On each side of a spraying drone, the front and rear legs are joined partway down so that they can't swing when a skid drags along the ground.

- The two legs are parallel aluminium tubes, 18 mm outside, with axes 290 mm apart. The joining piece meets both at right angles.
- The joint is permanent, and goes on before the skids.
- A skid may drag with 130 N, shared by two legs. The legs' upper clamps are 317 mm up the leg from the joint and are taken as free to turn, while the skid keeps the feet from turning. So each end must resist about 65 x 0.317 = 20.6 N m in the plane of the legs.
- It is exposed to fertiliser, mud and rinsing.
- Quantity: 300 a year.

Bending at the ends decides this piece, and a tube resists it for little weight. I take 16 x 1.5 mm 6061-T6, welded to the legs. Its section modulus is 227 mm³, so 20.6 N m gives about 90 MPa. Metal softened by welding keeps a yield of about 115 MPa, so it holds, with modest reserve, as long as the skid keeps the feet from turning.

Being 2 mm slimmer than the leg, the tube can be notched to lie against it all round. The notch has the leg's own 9 mm radius, which leaves an even, tight seam for the weld.

The rail is sawn, then notched at both ends in one jig so the notches line up. Welding would seal hot air inside, so a 3 mm vent is drilled underneath, 25 mm from one leg's axis. It also drains rinse water.

CAD program (build123d, mm):

```python
"""Side rail."""

from build123d import *

LEG_D = 18
RAIL_D = 16
GEAR_WALL = 1.5
HOOP_Y = 145
WELD_VENT, VENT_FROM_END = 3, 25
CUT = Mode.SUBTRACT
half = HOOP_Y
lean = 0

with BuildPart() as rail:
    with BuildSketch(Plane.YZ):
        Circle(RAIL_D / 2)
        Circle(RAIL_D / 2 - GEAR_WALL, mode=CUT)
    extrude(amount=half, both=True)
    with Locations(*[Pos(side * half, 0, 0) * Rot(0, -side * lean, 0) for side in (-1, 1)]):
        Cylinder(LEG_D / 2, 3 * RAIL_D, mode=CUT)
    with Locations((half - VENT_FROM_END, 0, -RAIL_D / 2)):
        Hole(WELD_VENT / 2, 3)

result = rail.part
```
